This plate ties a corner of a rolling base together from below and carries its castor. Two go in each base, at opposite corners, 200 a year. One pattern must suit both corners.

The origin is the post's axis. The post is 60 mm square with its outer corner rounded to 30 mm at (+, −), and takes M6 screws at (−15, −15) and (15, 15). An M16 foot stud passes through the origin. One rail runs toward −x, with M6 nuts at (−75, −15) and (−109, −15). The other runs toward +y, with nuts at (15, 60) and (15, 100). Both are 30 mm wide.

The castor has a 70 × 52 mm top with holes at 55 × 40 mm for M5. At one corner it sits at (−97, 25), long side along x, and takes 500 N. At the other it sits at (−5, 100), long side along y, and takes 900 N. Its wheel trails by 32 mm.

The plate is an L of 6 mm S235, laser-cut, so the odd outline and all the holes come from one cut. Both castor patterns are tapped in every plate, and the same piece then fits either corner.

The worst bending is at the 900 N castor. With the wheel trailing inward, the load acts 37 mm beyond the rail's edge: 33 N m on a strip 110 mm wide, or about 50 MPa. Six millimetres also gives an M5 thread seven turns, so no nuts are needed above the plate.

The M6 screws are countersunk from below, because the second castor's top covers the one at (15, 100). The foot's stud has a 17.5 mm clearance hole, since its thread is in the post. The outer corner follows the post's 30 mm radius; the others are rounded to 10 mm.

CAD program (build123d, mm):

```python
"""Castor plate right. The positions below have the opposite x sign to the brief's; the last step mirrors the plate to the brief's axes. The underside is z = 0."""

from build123d import *

CLEAR = {2.5: 2.9, 3: 3.4, 4: 4.5, 5: 5.5, 6: 6.6, 8: 8.2, 12: 13.5, 14: 15.5, 16: 17.5}  # clearance holes
SINK = {6: 13.44, 12: 26.88}  # ISO 10642 heads
DOUBLE_NUT_PITCH = 34
POST = 60
CASTOR_HOLES = (55, 40)
CASTOR_PLATE, CASTOR_PLATE_R, PLATE_T = (165, 100), 10, 6
CASTOR_LOBE = (66, 170)  # the plate's leg under the long rail
REAR_CASTOR_AT = (97, 25)  # from the post's axis
FRONT_CASTOR_AT = (5, 100)
POST_SCREWS, LONG_RAIL_SCREWS, SHORT_RAIL_NUT = ((15, -15), (-15, 15)), ((-15, 60), (-15, 100)), (92, -15)
CASTOR_PLATE_SCREWS = (*POST_SCREWS, *LONG_RAIL_SCREWS, *[(SHORT_RAIL_NUT[0] + side * DOUBLE_NUT_PITCH / 2, SHORT_RAIL_NUT[1]) for side in (-1, 1)])
Z = Vector(0, 0, 1)


def grid(dx, dy):
    """The four corners of a dx by dy pattern about the origin."""
    return [(sx * dx / 2, sy * dy / 2) for sx in (-1, 1) for sy in (-1, 1)]


def frame(origin, z, y=None):
    """A place with its z axis along z and its y axis along y."""
    return Location(Plane(origin, z_dir=z) if y is None else Plane(origin, x_dir=Vector(y).cross(Vector(z)), z_dir=z))


PLATE_TAPS = [(at[0] + x, at[1] + y) for at, holes in ((REAR_CASTOR_AT, CASTOR_HOLES), (FRONT_CASTOR_AT, CASTOR_HOLES[::-1])) for x, y in grid(*holes)]
hand = -1

with BuildPart() as plate:
    with BuildSketch() as outline:
        with Locations((-POST / 2, -POST / 2)):
            Rectangle(*CASTOR_PLATE, align=Align.MIN)
            Rectangle(*CASTOR_LOBE, align=Align.MIN)
        outer, *others = outline.vertices().sort_by(Axis((0, 0, 0), (1, 1, 0)))
        fillet(outer, POST / 2)
        fillet([v for v in outline.vertices() if any((Vector(v) - Vector(o)).length < 1e-3 for o in others)], CASTOR_PLATE_R)
    extrude(amount=PLATE_T)
    Hole(CLEAR[16] / 2)
    with Locations(*PLATE_TAPS):
        Hole(2.5)
    with Locations(*[frame((x, y, 0), -Z) for x, y in CASTOR_PLATE_SCREWS]):
        CounterSinkHole(CLEAR[6] / 2, SINK[6] / 2, counter_sink_angle=90)
    if hand < 0:
        mirror(about=Plane.YZ, mode=Mode.REPLACE)

result = plate.part
```
